A toy claw machine hands out its sweets, up to 30 mm across, through a hole in the front wall, and this piece frames that hole for small hands. Measure from the hole's centre, in an upright plane just clear of the wall. The frame hides the sides and lower edge of a notch up to 72.6 mm wide that starts 36.5 mm below the centre. A step in the housing lies 40 mm below the centre and a band 40.5 mm above it. The notch is 71.2 mm wide at its foot and runs open up to the band, whose face lies 1.5 mm behind that plane.

Behind the wall comes a chute 55.2 mm wide at its floor, which arrives 29 mm below the centre. Its flange is 1.7 mm thick at the screws, faces forward 6 mm behind the datum, and takes 2.6 × 8 mm screws from behind, 33 mm to either side at centre height. We need 100,000 a year.

The frame is seen and touched, so it is moulded in ABS, with its front edge rounded to 2.2 mm. A rim of 75 by 81 mm laps the notch by 1.2 mm at the sides and 2.5 mm below, and stays clear of the step. Its top edge lies 42 mm above the centre and passes 1.5 mm in front of the band. Its corners have a radius of 3 mm, so it covers the notch's lower corners, and still laps the notch's sides by 0.8 mm where they meet the band. With 8 mm corners and the top edge at 39 mm, the rim would fall 0.2 mm short at the lower corners, and would leave the notch's sides bare from 35.3 mm above the centre, 5.2 mm up to the band.

The opening is 55 by 58 mm. Its sill lies 29 mm below the centre, level with the chute's floor, and it is slightly narrower than the chute, so fingers don't meet the chute's edge. The face slopes in from 66 by 69 mm to guide the hand, and a thin throat carries on toward the chute.

Two bosses reach 6 mm back to the flange. An 8 mm screw enters them by 6.3 mm, and the pilots are 6.9 mm deep. The mould halves meet in the throat, 2 mm behind the datum. From there the opening widens both ways, so no slide is needed.

The model, in build123d:

```python
"""Bezel, lying on its back: the origin is the hole's centre in the datum plane, z points forward out of the wall and y up."""

from math import radians, tan
from build123d import *

THIN = 1.6
DRAFT = 1
FINE = 0.5  # draft on the bosses
PIN_DRAFT = 0.6
PILOT_D = 2.1
BOSS_D = 5.4
BEZEL_W, BEZEL_H, BEZEL_T, BEZEL_R = 75, 78, 3, 3
BEZEL_RISE = 3  # lifts the rim's top edge past the band's foot, to hide the notch's sides
BEZEL_DEPTH = 6
BEZEL_SCREW_X = 33
OPENING_W, OPENING_H = 55, 58
ADD = Mode.ADD
CUT = Mode.SUBTRACT
SIDES = (-1, 1)


def lean(height, draft=DRAFT):
    return abs(height) * tan(radians(draft))


def rise(sketch, z0, z1, draft=0, mode=ADD, on=Plane.XY):
    """Extrudes a sketch from z0 to z1, up or down, narrowing by the draft."""
    solid = extrude(sketch, abs(z1 - z0), dir=(0, 0, 1), taper=draft, mode=Mode.PRIVATE)
    if z1 < z0:
        solid = solid.mirror(Plane.XY)
    add(on.offset(z0).location * solid, mode=mode)


def rectangle(x0, x1, y0, y1, r=0):
    with BuildSketch() as sketch:
        with Locations(((x0 + x1) / 2, (y0 + y1) / 2)):
            RectangleRounded(abs(x1 - x0), abs(y1 - y0), r) if r else Rectangle(abs(x1 - x0), abs(y1 - y0))
    return sketch.sketch


def polygon(*points):
    area = sum(a[0] * b[1] - b[0] * a[1] for a, b in zip(points, points[1:] + points[:1]))
    with BuildSketch() as sketch:
        Polygon(*(points if area > 0 else points[::-1]), align=None)
    return sketch.sketch


def pegs(points, d, z0, z1, draft=0, mode=ADD, on=Plane.XY):
    """Round pegs or holes, d across at z0."""
    with BuildSketch() as sketch:
        with Locations(*points):
            Circle(d / 2)
    rise(sketch.sketch, z0, z1, draft, mode, on)


def bosses(points, root, tip, d=BOSS_D, mode=ADD, draft=FINE):
    pegs(points, d + 2 * lean(tip - root, draft), root, tip, draft, mode)


def turned(*profile, mode=ADD, on=Plane.XY):
    """Revolves a profile of (radius, height) about the plane's normal."""
    add(on.location * revolve(Plane.XZ * polygon(*profile), Axis.Z, mode=Mode.PRIVATE), mode=mode)


def pilots(points, mouth, floor, d=PILOT_D, on=Plane.XY):
    """Cored holes with a lead-in."""
    way, r = 1 if floor > mouth else -1, d / 2 + lean(3, PIN_DRAFT)
    with Locations(*[on * Pos(x, y) for x, y in points]):
        turned((0, mouth), (r + 0.3, mouth), (r, mouth + way * 0.3), (r - lean(floor - mouth, PIN_DRAFT), floor), (0, floor), mode=CUT)


def blend(*sections, mode=ADD):
    """Ruled loft through (z, sketch) sections."""
    loft([Pos(0, 0, z) * sketch for z, sketch in sections], ruled=True, mode=mode)


def outline(w, h, r):
    return rectangle(-w / 2, w / 2, -h / 2, h / 2, r)

band = 4.5
with BuildPart() as bezel:
    rise(rectangle(-BEZEL_W / 2, BEZEL_W / 2, -BEZEL_H / 2, BEZEL_H / 2 + BEZEL_RISE, BEZEL_R), 0, BEZEL_T, DRAFT)
    fillet(bezel.edges().group_by(Axis.Z)[-1], 2.2)
    blend((0, outline(BEZEL_W - 2 * band, BEZEL_H - 2 * band, 4)), (-3.5, outline(OPENING_W + 2 * THIN, OPENING_H + 2 * THIN, 2.4)))
    rise(outline(OPENING_W + 2 * THIN + 0.2, OPENING_H + 2 * THIN + 0.2, 2.5), -1, 0.5 - BEZEL_DEPTH, DRAFT)
    screws = [(s * BEZEL_SCREW_X, 0) for s in SIDES]
    bosses(screws, 0, -BEZEL_DEPTH)
    blend((BEZEL_T, outline(BEZEL_W - 2 * band, BEZEL_H - 2 * band, 3.5)), (-2, outline(OPENING_W, OPENING_H, 1)), mode=CUT)
    rise(outline(OPENING_W + 2 * lean(BEZEL_DEPTH - 2), OPENING_H + 2 * lean(BEZEL_DEPTH - 2), 1 + lean(BEZEL_DEPTH - 2)), -BEZEL_DEPTH, -1.9, DRAFT, CUT)
    pilots(screws, -BEZEL_DEPTH, 0.9)

result = bezel.part
```
